- Holds back radio noise at the slot where a circuit board leaves a metal casing. One lies above the board and one below: 200,000 a year.
- Datum: the board's surface.
- The casing's bed lies 0.8 mm from that surface. It is at least 13.2 mm wide across the board and 1.5 mm long, and open toward the inside of the casing.
- The board's surface carries live tracks here, and the circuit must stay isolated from the casing.
- Each gasket may push on the board with 2 N at most.
- It must stay in its bed while the casing is still open, in either half and either way up.
- Case temperature 0 to 70 °C.

A conductive seal would short the tracks to the casing, so this one is soft silicone with an insulating absorber in it.

The gap is the same all along, so a plain strip does the job and needs no mould. It is cut from flat stock 1.0 thick. In the 0.8 gap it is squeezed by 20%, enough to keep contact when board and castings vary a little.

The strip is 13 × 1.3, which leaves at least 0.1 round it in the bed to spread into. Silicone keeps its volume, so at 0.8 high the strip needs 13 × 1.3 × 1.0 / 0.8 = 21.1 mm², and the bed has 13.2 × 1.5 = 19.8 mm². The rest bulges out by about 0.1 over the bed's open side. At about 0.07 MPa for that squeeze, it pushes with 13 × 1.3 × 0.07 = 1.2 N. The strips above and below the board largely cancel each other.

An adhesive back holds it in its bed until the casing is closed.

The part in FreeCAD (millimetres):

```python
"""Card gasket, drawn unsqueezed. The origin is its middle, 0.3 mm from the board's surface when its back lies on the bed."""

import FreeCAD as App
import Part
from FreeCAD import Vector

STRIP = (13, 1.3, 1)

result = Part.makeBox(*STRIP, Vector(*STRIP) * -0.5)
Part.show(result)
```
